A servo rotor needs metal at both ends that can be removed to balance it.
- Rotor: about 0.56 kg, 6000 rpm, to be balanced to G2.5 in two planes.
- Shaft seat: steel, 17.03 mm. The ring must stay tight up to 120 °C.
- Axial room: 3 mm between the magnet core and the shaft's collar at the front; the same width at the rear.
- Neighbours: permanent magnets end 0.2 mm from the ring's face, between 16 and 18.7 mm radius. The ring must not draw off their flux.
- The rotor passes through a 39 mm stator bore.

Two per motor, 3,000 a year.

Steel beside the magnets would short-circuit part of their flux, and aluminium gives little correction per hole. Brass C360 is non-magnetic, heavy and quick to machine, so the ring is turned and parted off from bar.

It fills the 3 mm and is 36 mm outside. That covers most of the magnets' ends and still passes the stator.

The bore is 16.98 mm, H7, so on the 17.03 mm seat the press is 0.032 to 0.050 mm. By 120 °C brass outgrows steel by about 0.015 mm, and even the loosest ring stays tight.

G2.5 at 6000 rpm allows 4 µm × 560 g = 2.2 g mm, about 1.1 a plane. A hole 3 mm across and 1.5 mm deep at 14.5 mm radius removes 0.10 g, or 1.5 g mm: a suitable step. It leaves 2 mm to the rim and doesn't break through. The holes are drilled on the finished rotor, where its imbalance asks for them.

CAD program (build123d, mm):

```python
"""Balancing ring. The finished rotor is balanced in two planes to G2.5 at 6000 rpm (ISO 21940-11), 1 g mm a plane; a hole takes off 1.5 g mm."""

import math
from build123d import *

EDGE_BREAK = 0.3
DRILL_POINT = 140
CORE_PRESS, RING_PRESS = 0.03, 0.05  # on the shaft; a brass ring, bored H7, stays tight at 120 C
CORE_BORE = 17
RING_OD, RING_T = 36, 3
CORRECTION_D, CORRECTION_DEPTH, CORRECTION_R = 3, 1.5, 14.5


def chamfered(corners):
    """A chain of (r, z) corners; a third number chamfers that corner."""
    points = []
    for before, corner, after in zip([corners[-1], *corners], corners, [*corners[1:], corners[0]]):
        if len(corner) == 2:
            points.append(corner)
            continue
        for other in (before, after):
            share = corner[2] / math.dist(corner[:2], other[:2])
            points.append(tuple(c + (o - c) * share for c, o in zip(corner[:2], other)))
    return points


def half_section(corners):
    """The sketch that is revolved about Z."""
    with BuildSketch(Plane.XZ) as sketch:
        with BuildLine():
            Polyline(chamfered(corners), close=True)
        make_face()
    return sketch.sketch


def point_length(d):
    return d / 2 / math.tan(math.radians(DRILL_POINT / 2))


def drilled_hole(d, depth):
    """The room of a blind hole, from z = 0 downward."""
    with BuildPart() as hole:
        revolve(half_section([(0, 0), (d / 2, 0), (d / 2, -depth), (0, -depth - point_length(d))]), Axis.Z)
    return hole.part


RING_BORE = CORE_BORE + CORE_PRESS - RING_PRESS
RING_SECTION = [(RING_BORE / 2, 0, EDGE_BREAK), (RING_OD / 2, 0, EDGE_BREAK), (RING_OD / 2, RING_T, EDGE_BREAK), (RING_BORE / 2, RING_T, EDGE_BREAK)]

with BuildPart() as ring:
    revolve(half_section(RING_SECTION), Axis.Z)
    with Locations((CORRECTION_R, 0, RING_T)):
        add(drilled_hole(CORRECTION_D, CORRECTION_DEPTH), mode=Mode.SUBTRACT)

result = ring.part
```
